Background: the outer cover of a robot's hub motor turns on a fixed axle. Its middle is open, and water must not reach the bearing behind.

- The cover has a 42 mm bore, 7 mm deep, in a flat face 64 mm across.
- The axle's nut, 32 mm across, stands 2 mm out of that face, and the axle's end 3 mm. Both stand still while the cover turns.
- A bought rubber end plug, 4 mm high, for a 36 mm bore, is to close the centre, so the nut can be reached.
- This is the widest point of the vehicle: stay within 10 mm of the cover's face.
- Rain, mud, knocks against gateposts.
- 160 a year.

The part is a ring that carries the plug clear of the standing axle. I turn it from 6061 tube in two chuckings.

A spigot of 42.08 mm presses into the cover's bore, 0.08 tight, so no screws are needed. It is 5 mm long in a bore 7 mm deep and does not reach the bearing.

The 36 mm bore suits the plug and passes 2 mm clear of the nut all round, so the nut also comes out through it. The flange is 8 mm high. With the plug flush in its mouth, the plug's inner face lies 4 mm above the cover, 1 mm off the axle's end.

At 60 mm the flange stays inside the cover's flat face. Its outer edge has a 2.5 mm chamfer, so a gatepost meets a slope first.

The part in CadQuery (millimetres):

```python
"""Hub cap."""

import cadquery as cq

LEAD_IN = 0.5

COVER_THROAT = 42
HUB_CAP_D, HUB_CAP_H, HUB_CAP_BORE = 60, 8, 36

spigot = (
    cq.Workplane("XY")
    .circle(COVER_THROAT / 2 + 0.04)
    .extrude(-5)
    .faces("<Z")
    .chamfer(LEAD_IN)
)

cap = (
    cq.Workplane("XY")
    .circle(HUB_CAP_D / 2)
    .extrude(HUB_CAP_H)
    .faces(">Z")
    .chamfer(2.5)
    .union(spigot)
    .faces(">Z")
    .workplane()
    .hole(HUB_CAP_BORE)
    .faces(">Z")
    .edges(cq.selectors.RadiusNthSelector(0))
    .chamfer(LEAD_IN)
)

result = cap
```
